Behind a robot's shoulder joint there is a round well with the heads of the joint's screws in it. It needs a cover that comes off for inspection.

- The well is 122 mm across. Round it lies a flat seat in a recess 150 mm across.
- The seat has four M4 threads on a 135 mm circle, at 45° to the arm's length.
- The screw heads end 5 mm below the seat.
- The cover keeps out dust and weld spatter and takes an occasional knock. It carries no other load.
- The arm swings, so nothing may work loose or rattle.
- 300 a year.

A flat disc is enough here, because the screw heads stay 5 mm below the seat and need no dome. It is laser-cut from 3 mm DC01 steel sheet and painted. At that thickness it lies stiffly on four screws and does not drum or dent easily over the 122 mm opening.

The disc is 148 mm across, so it drops into the recess with 1 mm to spare all round. It covers a 13 mm wide ring of the seat. The screw circle runs along the middle of that ring, and each 4.5 mm hole keeps 4.25 mm of metal to the rim and the same distance to the well. The holes are 0.5 mm over the thread, which takes up the position error of the tapped holes in the arm. With four equal holes the disc fits in any quarter turn and either way up.

CAD program (FreeCAD, mm):

```python
"""Hub lid."""

import math
import FreeCAD as App
import Part
from FreeCAD import Vector

CLEARANCE = {3: 3.4, 4: 4.5, 5: 5.5, 6: 6.6, 8: 9, 10: 11, 16: 17.5}


def polar(radius, angle):
    return radius * math.cos(math.radians(angle)), radius * math.sin(math.radians(angle))


def circle_of(d, count, start=0.0):
    """A bolt circle."""
    return [polar(d / 2, start + 360 * k / count) for k in range(count)]


LID_T = 3
LID_D = 148
LID_CIRCLE = 135

lid = Part.makeCylinder(LID_D / 2, LID_T)
holes = [
    Part.makeCylinder(CLEARANCE[4] / 2, LID_T + 2, Vector(x, y, -1))
    for x, y in circle_of(LID_CIRCLE, 4, 45)
]

result = lid.cut(holes)
Part.show(result)
```
